- Link between the shoulder and elbow of a bench robot; axes parallel, 225 mm apart.
- Datum: shoulder axis at the link's underside, x toward the elbow.
- Shoulder reducer enters from below: Ø90, its output face at z = 25, sixteen M3 on Ø84.
- Elbow reducer enters from above: Ø80, output face at z = 12, sixteen M3 on Ø74 (both: 0, ±15, 45° per quarter). Below it a cap with a Ø40 spigot closes the grease room; its Ø58 rim, 3 thick, sinks into the underside and is held by four M3 on Ø49, at 45° to x.
- The outer arm turns above, from z = 47; its stop hangs to z = 39 and its Ø82 motor flange to z = 40. The base's top is 13 mm below the underside, but its flange screws reach to 3 mm below it and its stops to 2.
- Stops: M8 below at x = 69; two M6 on top, 59.5 from the elbow axis at ±163.5°.
- Zero gauges: 5 mm wide at the rear, Ø4 pin at x = 178.5.
- Loads: 10 kg centred 340 mm from the shoulder; drive peaks of 56 and 34 N m.
- 1,200 a year; as light as practical.

Two deep seats at a fixed distance, in a light link, suit an A356 gravity casting with milled seats. It is 37 high: 25 of shoulder reducer and a 12 mm roof.

- The M3 heads sink 5 into the roof and leave 7 to clamp.
- Each seat fits its reducer closely over the last 6 mm only. The rest is 1.5 wider, so the reducer enters freely.
- The ends have radii of 50 and 46.5, just enough to wall the reducers.
- Pockets from below, 29 deep, leave a roof of 8, a middle rib and a cross rib of 5, and side bars about 15 wide. At 60 mm from the shoulder the load bends the link with 99 N × 0.28 m = 28 N m. Two bars of 15 × 28 alone see 7 N/mm², so strength is ample.
- A step along both sides takes off more metal above z = 28.
- The outside and pockets have 2° of draft.

CAD program (FreeCAD, mm):

```python
"""Inner arm."""

import math
import FreeCAD as App
import Part
from FreeCAD import Vector


def polar(radius, angle, centre=(0, 0)):
    return centre[0] + radius * math.cos(math.radians(angle)), centre[1] + radius * math.sin(math.radians(angle))


def ring(pcd, angles, centre=(0, 0)):
    return [polar(pcd / 2, angle, centre) for angle in angles]


def paired(*spots):
    return [(x, side * y) for x, y in spots for side in (-1, 1)]


INNER_LINK = 225
PITCH = {3: 0.5, 4: 0.7, 5: 0.8, 6: 1, 8: 1.25}
CLEAR = {3: 3.4, 4: 4.5, 5: 5.5, 6: 6.6, 8: 9}
COUNTERBORE = {3: 6, 4: 7.5}
LEAD_IN, EDGE_BREAK = 0.5, 0.4  # chamfers at the mouths of bores, and on the castings' cut edges that a hand meets
DRAFT = 2
GEAR_20 = dict(outer=90, height=28.5, spline=70, spline_pcd=62, output_pcd=84, flex=50, hub=28, hub_pcd=22, hub_top=15.5, rings=(52, 74))
GEAR_17 = dict(outer=80, height=26.5, spline=60, spline_pcd=54, output_pcd=74, flex=42, hub=22, hub_pcd=16, hub_top=22.5, rings=(45, 65))
OUTPUT_ANGLES = [quarter + step for quarter in range(0, 360, 90) for step in (-15, 0, 15, 45)]
BASE_H = 150
SHOULDER_STOP_R = 69
SHOULDER_STOP = dict(d=16, h=11, screw=8, length=16, seat=3, bush=10.5)
ELBOW_STOP = dict(d=14, h=8, screw=6, length=10, seat=2, bush=8)
STOP_THREAD = 15
ZERO_NOTCH = 5
ZERO_NOTCH_H = 16
ZERO_NOTCH_R = 50.5
ZERO_PIN = 4
ZERO_PIN_R = 46.5
ARM_ZERO_PIN = (INNER_LINK - ZERO_PIN_R, 0)
SHOULDER_FLANGE = dict(spigot=90, spigot_h=5, rim=110, rim_h=6, hub=76, seat=14.5, thread=9.5, pcd=101, angles=[22.5 + k for k in range(0, 360, 45)])
SHOULDER_MOTOR_Z = BASE_H - SHOULDER_FLANGE["spigot_h"]
SHOULDER_GEAR_Z = SHOULDER_MOTOR_Z + SHOULDER_FLANGE["seat"]
ARM_Z, ARM_H, ARM_LEDGE = 163, 37, 28
ARM_R, ARM_ELBOW_R, ARM_EDGE = 50, 46.5, 1.2
ARM_WAIST = [(-2, 51.5), (140, 36.5), (185, 37.8), (224, 50)]  # foot of the step along each side
ARM_STEP_LEAN, ARM_STEP_ROOT = 10, 1.5
ARM_POCKET_W, ARM_POCKET_H, ARM_RIB, ARM_CROSS_RIB_X, ARM_STOP_BOSS = 66, 29, 5, 125, 16
SHOULDER_SEAT = SHOULDER_GEAR_Z + GEAR_20["height"] - ARM_Z
ELBOW_SEAT, SEAT_PILOT, SEAT_RELIEF = 12, 6, 1.5
GREASE_D, GREASE_H = 36, 5
OUTPUT_SCREW_SINK = 5
ELBOW_STOP_R = 59.5
ARM_STOPS = paired(polar(ELBOW_STOP_R, 163.5, (INNER_LINK, 0)))
CAP_BORE = 40
CAP_D = 58
CAP_T = 3
CAP_PCD = 49
CAP_THREAD = 6
CAP_ANGLES = range(45, 360, 90)


def holes(shape, spots, d, start, end):
    return shape.cut([Part.makeCylinder(d / 2, abs(end - start), Vector(x, y, min(start, end))) for x, y in spots])


def tapped(shape, spots, size, face, depth):
    """Blind threads from a face (upward if depth is positive), with three pitches of core hole beyond."""
    shape = holes(shape, spots, size, face, face + depth)
    return holes(shape, spots, size - PITCH[size], face, face + depth + math.copysign(3 * PITCH[size], depth))


def lead_in(shape, spot, d, face, way):
    """Chamfers the mouth of a bore that runs from a face, upward (1) or downward (-1)."""
    return shape.cut(Part.makeCone(d / 2 + LEAD_IN, d / 2, LEAD_IN, Vector(*spot, face), Vector(0, 0, way)))


def countersinks(shape, spots, d, face, way):
    """Breaks the mouths of drilled holes that run from a face, upward (1) or downward (-1)."""
    return shape.cut([Part.makeCone(d / 2 + EDGE_BREAK, d / 2, EDGE_BREAK, Vector(*spot, face), Vector(0, 0, way)) for spot in spots])


def outline(arcs, z, inset):
    """Closed wire of arcs (centre, radius, from, to) joined by lines; a negative radius curves inward."""
    curves = []
    for centre, r, start, end in arcs:
        curves.append([Vector(*polar(abs(r - inset), angle, centre), z) for angle in (start, (start + end) / 2, end)])
    edges = []
    for points, following in zip(curves, curves[1:] + curves[:1]):
        edges.append(Part.Arc(*points).toShape())
        if points[2].distanceToPoint(following[0]) > 1e-5:
            edges.append(Part.LineSegment(points[2], following[0]).toShape())
    return Part.Wire(edges)


def drafted(arcs, height):
    inset = height * math.tan(math.radians(DRAFT))
    return Part.makeLoft([outline(arcs, 0, 0), outline(arcs, height, inset)], True, True)


def edges_at(shape, z):
    return [e for e in shape.Edges if abs(e.CenterOfMass.z - z) < 1e-4]


def arm_plan():
    lean = math.degrees(math.asin((ARM_R - ARM_ELBOW_R) / INNER_LINK))
    return [((INNER_LINK, 0), ARM_ELBOW_R, lean - 90, 90 - lean), ((0, 0), ARM_R, 90 - lean, 270 + lean)]


def arm_step(z, inset):
    start, waist, turn, end = (Vector(x, y - inset, z) for x, y in ARM_WAIST)
    sweep_in = Part.Arc(start, waist, turn).toShape()
    # the second arc leaves the first one tangentially
    chord = end - turn
    along = Vector(chord).normalize()
    to_middle = (sweep_in.tangentAt(sweep_in.LastParameter) + along).normalize()
    middle = turn + to_middle * (chord.Length / 2 / to_middle.dot(along))
    sweep_out = Part.Arc(turn, middle, end).toShape()
    sides = Part.makePolygon([end, Vector(end.x, ARM_R + 10, z), Vector(start.x, ARM_R + 10, z), start])
    return Part.Wire([sweep_in, sweep_out] + sides.Edges)


def arm_pockets():
    """Outlines of the two pockets on the +y side, with rounded corners."""
    r = 4.5
    wall, rib, boss = ARM_POCKET_W / 2 - r, ARM_RIB / 2 + r, ARM_STOP_BOSS / 2 + r  # y of the corners' centres

    def touch(y, radius):
        return math.degrees(math.asin(y / (radius + r)))

    hub_r, nose_r = ARM_R + 1, ARM_STOP_BOSS / 2
    hub, nose = (0, 0), (SHOULDER_STOP_R, 0)
    high, low, tip = touch(wall, hub_r), touch(boss, hub_r), touch(rib, nose_r)
    x = ARM_CROSS_RIB_X - ARM_RIB / 2 - r
    shoulder_side = [
        ((x, rib), r, -90, 0),
        ((x, wall), r, 0, 90),
        (polar(hub_r + r, high, hub), r, 90, 180 + high),
        (hub, -hub_r, high, low),
        (polar(hub_r + r, low, hub), r, 180 + low, 270),
        (nose, -nose_r, 90, tip),
        (polar(nose_r + r, tip, nose), r, 180 + tip, 270),
    ]

    hub_r, hub = ARM_ELBOW_R, (INNER_LINK, 0)
    high, low = touch(wall, hub_r), touch(rib, hub_r)
    x = ARM_CROSS_RIB_X + ARM_RIB / 2 + r
    elbow_side = [
        ((x, rib), r, 180, 270),
        (polar(hub_r + r, 180 - low, hub), r, -90, -low),
        (hub, -hub_r, 180 - low, 180 - high),
        (polar(hub_r + r, 180 - high, hub), r, -high, 90),
        ((x, wall), r, 90, 180),
    ]
    return shoulder_side, elbow_side


def arm_body():
    """The inner arm as cast: drafted from its underside, stepped along the waist, ribbed below."""
    rise = ARM_H + 1 - ARM_LEDGE
    body = drafted(arm_plan(), ARM_H)
    body = body.makeFillet(ARM_EDGE, edges_at(body, ARM_H))
    step = Part.makeLoft([arm_step(ARM_LEDGE, 0), arm_step(ARM_H + 1, rise * math.tan(math.radians(ARM_STEP_LEAN)))], True, True)
    step = step.makeFillet(ARM_STEP_ROOT, [e for e in edges_at(step, ARM_LEDGE) if not isinstance(e.Curve, Part.Line)])
    body = body.cut([step, step.mirror(Vector(0, 0, 0), Vector(0, 1, 0))])
    for arcs in arm_pockets():
        pocket = drafted(arcs, ARM_POCKET_H)
        pocket = pocket.makeFillet(2, edges_at(pocket, ARM_POCKET_H))
        body = body.cut([pocket, pocket.mirror(Vector(0, 0, 0), Vector(0, 1, 0))])
    return body.removeSplitter()


shoulder, elbow = (0, 0), (INNER_LINK, 0)
arm = arm_body()
arm = arm.makeChamfer(EDGE_BREAK, edges_at(arm, 0))
for axis, gear, seat, face, way in ((shoulder, GEAR_20, SHOULDER_SEAT, 0, 1), (elbow, GEAR_17, ELBOW_SEAT, ARM_H, -1)):  # reducer seats
    arm = holes(arm, [axis], gear["outer"] + SEAT_RELIEF, face, seat - way * SEAT_PILOT)
    arm = holes(arm, [axis], gear["outer"], face, seat)
    arm = lead_in(arm, axis, gear["outer"] + SEAT_RELIEF, face, way)
    arm = lead_in(arm, axis, gear["outer"], seat - way * SEAT_PILOT, way)
    screws, back = ring(gear["output_pcd"], OUTPUT_ANGLES, axis), ARM_H - face
    arm = holes(arm, screws, CLEAR[3], seat, back)
    arm = holes(arm, screws, COUNTERBORE[3], back - way * OUTPUT_SCREW_SINK, back)
    arm = countersinks(arm, screws, COUNTERBORE[3], back, -way)
arm = holes(arm, [shoulder], GREASE_D, SHOULDER_SEAT, SHOULDER_SEAT + GREASE_H)
arm = holes(arm, [elbow], CAP_BORE, 0, ELBOW_SEAT)
arm = holes(arm, [elbow], CAP_D + 1, 0, CAP_T)
arm = lead_in(arm, elbow, CAP_D + 1, 0, 1)
arm = lead_in(arm, elbow, CAP_BORE, CAP_T, 1)
arm = tapped(arm, ring(CAP_PCD, CAP_ANGLES, elbow), 3, CAP_T, CAP_THREAD)
arm = tapped(arm, [(SHOULDER_STOP_R, 0)], SHOULDER_STOP["screw"], 0, STOP_THREAD)
arm = holes(arm, ARM_STOPS, ELBOW_STOP["screw"], ARM_POCKET_H - 1, ARM_H)
arm = holes(arm, [(-ZERO_NOTCH_R, 0)], ZERO_NOTCH, 0, ZERO_NOTCH_H)
arm = holes(arm, [ARM_ZERO_PIN], ZERO_PIN, 0, ARM_H)
arm = countersinks(arm, [ARM_ZERO_PIN], ZERO_PIN, 0, 1)
arm = countersinks(arm, [ARM_ZERO_PIN], ZERO_PIN, ARM_H, -1)

result = arm.removeSplitter()
Part.show(result)
```
